- Two equal shelves, one above the other on an upright, hold the guide rods of a small vertical slide. The lower one also carries the motor. 600 a year.
- Datum: the lead screw's axis; x toward the upright.
- Motor: NEMA 17, hung under the shelf. Pilot 22, four M3 threads on a 31 square, 4.5 deep.
- Rods: 6 mm, at y ±27. They have to be parallel, though the slide's bores vary in spacing by some tenths.
- Upright: face at x 25, with a groove 8.1 high and 1.5 deep; M4 clearance holes at y ±24, at the groove's mid-height.
- On the far side a shield moves past at x -24.
- The slide comes within 4 mm of the shelf.
- Loads: 100 N of screw thrust, and 185 N sideways on one rod.

Thrust and motor hang 26.5 mm out from the groove's floor. The two M4 screws hold this with a lever of half the thickness: 100 x 26.5 / 4 / 2 = 330 N each, and the rod's side load adds up to 185 x 51 / 48 = 197 N to the nearer one. That suits M4 in aluminium threads 11 deep. The groove carries the shear.

I mill the shelf from 6061 plate, 48.5 x 72 x 8, with pilot bore and rod seats finished in one set-up. One rod seat is reamed. The other is a slot with 0.5 of extra length along y, so that the second rod settles where the slide puts it. The slot's back wall lies level with the reamed seat, and set screws press both rods the same way.

The set screws' holes start at the free edge and are clear for the first 10 mm, which saves a long thread. The motor's screw heads are sunk 3.5 deep, out of the slide's way.

The part in CadQuery (millimetres):

```python
"""Lift shelf."""

import math
import cadquery as cq


def tan(degrees):
    return math.tan(math.radians(degrees))


TAP_DRILL = {4: 3.3}
CLEAR = {3: 3.4, 4: 4.5}
COUNTERBORE = {3: 6.0}
DRILL_POINT = 118
RUN_OUT = 1.5
LEAD_IN = 0.4
FOLLOWER_PLAY, FOLLOWER_SLOT = 0.1, 0.5  # the second rod lies in a slot in each shelf, and is locked where the slide has run it to
NEMA_HOLES = 31
NEMA_PILOT = 22
PLATE_T, MOTOR_SEAT = 8, 4.5
LIFT_X = 175
LIFT_ROD_D, LIFT_ROD_PITCH = 6, 54
SHELF_L = 72
SHELF_NOSE = 22
SHELF_SCREWS = 48
GROOVE = 1.5
SHELF_SET_DEEP = 10  # the set screws' holes are clear this far
FRAME_X = 200


def drilled(d, depth):
    """A drilled hole down from z = 0, with its point."""
    return (
        cq.Workplane("XZ")
        .polyline([(0, 0), (d / 2, 0), (d / 2, -depth), (0, -depth - d / 2 / tan(DRILL_POINT / 2))])
        .close()
        .revolve(360, (0, 0, 0), (0, 1, 0))
        .val()
    )


PILOT_BORE = NEMA_PILOT + 0.1

SHELF_BACK, SHELF_THREAD = FRAME_X + GROOVE - LIFT_X, 11

shelf = (
    cq.Workplane("XY")
    .box(SHELF_NOSE + SHELF_BACK, SHELF_L, PLATE_T, centered=(False, True, False))
    .translate((-SHELF_NOSE, 0, 0))
)

# Pilot bore and lift rod hole, with a lead-in at both ends
shelf = (
    shelf.faces(">Z").workplane(origin=(0, 0, PLATE_T))
    .hole(PILOT_BORE)
    .faces(">Z").workplane(origin=(0, -LIFT_ROD_PITCH / 2, PLATE_T))
    .hole(LIFT_ROD_D)
    .faces("|Z").edges("%CIRCLE").chamfer(LEAD_IN)
)

# Counterbored holes for a NEMA 17 motor whose face lies at z = 0
shelf = (
    shelf.faces(">Z").workplane(origin=(0, 0, PLATE_T))
    .rarray(NEMA_HOLES, NEMA_HOLES, 2, 2)
    .cboreHole(CLEAR[3], COUNTERBORE[3], PLATE_T - MOTOR_SEAT)
)

# Slot for the second rod
shelf = (
    shelf.faces(">Z").workplane(origin=(-FOLLOWER_PLAY / 2, LIFT_ROD_PITCH / 2, PLATE_T))
    .slot2D(FOLLOWER_SLOT + LIFT_ROD_D + FOLLOWER_PLAY, LIFT_ROD_D + FOLLOWER_PLAY, 90)
    .cutThruAll()
)

# the set screws press both rods the same way
set_clearance = drilled(CLEAR[4], SHELF_SET_DEEP)
shelf = (
    shelf.faces("<X").workplane(origin=(-SHELF_NOSE, 0, PLATE_T / 2))
    .rarray(LIFT_ROD_PITCH, 1, 2, 1)
    .hole(4, SHELF_NOSE)
    .faces("<X").workplane(origin=(-SHELF_NOSE, 0, PLATE_T / 2))
    .rarray(LIFT_ROD_PITCH, 1, 2, 1)
    .cutEach(lambda loc: set_clearance.moved(loc), True)
)

# Blind tapped holes in the back
tap_hole = drilled(TAP_DRILL[4], SHELF_THREAD + RUN_OUT)
shelf = (
    shelf.faces(">X").workplane(origin=(SHELF_BACK, 0, PLATE_T / 2))
    .rarray(SHELF_SCREWS, 1, 2, 1)
    .hole(4, SHELF_THREAD)
    .faces(">X").workplane(origin=(SHELF_BACK, 0, PLATE_T / 2))
    .rarray(SHELF_SCREWS, 1, 2, 1)
    .cutEach(lambda loc: tap_hole.moved(loc), True)
)

result = shelf
```
